In a cabinet door, a flat rod above the handle carries two locking studs. Heights are above the handle spindle's axis, with the rod thrown.

- Drive: pinion, module 1, 20 teeth, on that axis, meshing on the door's free-edge side. A quarter turn lowers the rod 15.7 mm to unlock.
- A cover backs the rack 14.7 mm from the axis, up to 22 mm high.
- Studs: 5.9 mm stubs at 312 and 754 mm, on the rod's centreline, in line with the axis.
- Guides: 9 mm sleeves on that line at 449 and 843 mm; cheeks 21.4 mm apart, 6.3 mm for the thickness. The sleeves end the stroke both ways.
- Unlocked, the rod must clear a boss reaching 20.5 mm and, on the other side, a second rack reaching 23.6 mm.
- Loads: 1.2 kN at the teeth if the rod sticks; 195 N on each stud, square to the door, in a storm.
- Wet, −15 to +55 °C.
- 500 a year.

The rod has to pass beside the pinion and yet hold its studs in line with the axis. So it is a 20 mm wide bar that narrows at its foot to a rack on one side. The bar's lower edge slopes from 40 to 52 mm; lowered by 15.7 mm, it still clears the boss and the other rack.

Behind the tooth roots the rack is 3.15 mm wide. 1.2 kN acts 2.8 mm off that section's centre: 63 + 342 = 405 MPa. That rules out 304, and I use 17-4PH, 6 mm thick, aged after the studs are welded in.

In the storm, the lower stud bends the rod between cover and guide with 18 N·m, or 216 MPa across its hole. The stress is fine; how far the rod bows there is to be tested.

Two slots, 9.3 mm wide, run on the sleeves, and their ends limit the stroke to 15.7 mm. Laser cutting makes the whole outline; only the nine tooth gaps are milled.

The part in build123d (millimetres):

```python
"""Upper lock rod. LOCK_Z, ROD_END, STUD_ZS and GUIDE_ZS are heights above the door's middle; the spindle's axis, at LOCK_Z, is the part's origin."""

import math
from build123d import *

LOCK_Z = 34
HANDLE_TURN = 90
MODULE = 1
PINION_TEETH = 20
BACKLASH = 0.1
BOSS_D = 9
DISH_CLAMP_Z = -90
PINION_R, TOOTH_PITCH, RACK_GAPS = MODULE * PINION_TEETH / 2, math.pi * MODULE, range(-1, 8)
STROKE = PINION_R * math.radians(HANDLE_TURN)
ROD_T = 6
ROD_W = 20
ROD_END = 925
RACK_BACK = 14.4
STUD_ZS = (346, 788)
GUIDE_ZS = (483, 877)
SLEEVE_D = 9
PLAY = 0.3


def circles(places, d):
    with BuildSketch() as holes:
        with Locations(*places):
            Circle(d / 2)
    return holes.sketch


def rod_blank(s):
    """The upper (1) or lower (-1) rod as thrown, flat, along y from the pinion's axis."""
    start, end, tip = s * LOCK_Z, (RACK_GAPS[0] - 1.5) * TOOTH_PITCH, PINION_R - MODULE
    with BuildPart() as blank:
        with BuildSketch():
            Polygon((tip, end), (RACK_BACK, end), (RACK_BACK, 56), (ROD_W / 2, 66), (ROD_W / 2, ROD_END - start), (-ROD_W / 2, ROD_END - start),
                    (-ROD_W / 2, 52), (tip, 40), align=None)
            with Locations(*[(0, z - start + STROKE / 2) for z in GUIDE_ZS]):  # the slots' ends stop the stroke
                SlotCenterToCenter(STROKE - PLAY, SLEEVE_D + PLAY, rotation=90, mode=Mode.SUBTRACT)
            add(circles([(0, z - start) for z in STUD_ZS], 6), mode=Mode.SUBTRACT)
            if s < 0:
                with Locations((0, STROKE / 2 - DISH_CLAMP_Z)):  # only the lower rod has this slot, for another boss
                    SlotCenterToCenter(STROKE + 2, BOSS_D + 2 * PLAY, rotation=90, mode=Mode.SUBTRACT)
        extrude(amount=ROD_T)
    return blank.part


s = 1

tip, root, gap, lean = PINION_R - MODULE, PINION_R + 1.25 * MODULE, TOOTH_PITCH / 4 + BACKLASH / 2, math.tan(math.radians(20))
with BuildPart() as rod:
    add(rod_blank(s))
    with BuildSketch():
        with Locations(*[(0, k * TOOTH_PITCH) for k in RACK_GAPS]):
            Polygon((tip, -gap - MODULE * lean), (root, 1.25 * MODULE * lean - gap), (root, gap - 1.25 * MODULE * lean), (tip, gap + MODULE * lean), align=None)
    extrude(amount=ROD_T, mode=Mode.SUBTRACT)

result = rod.part
```
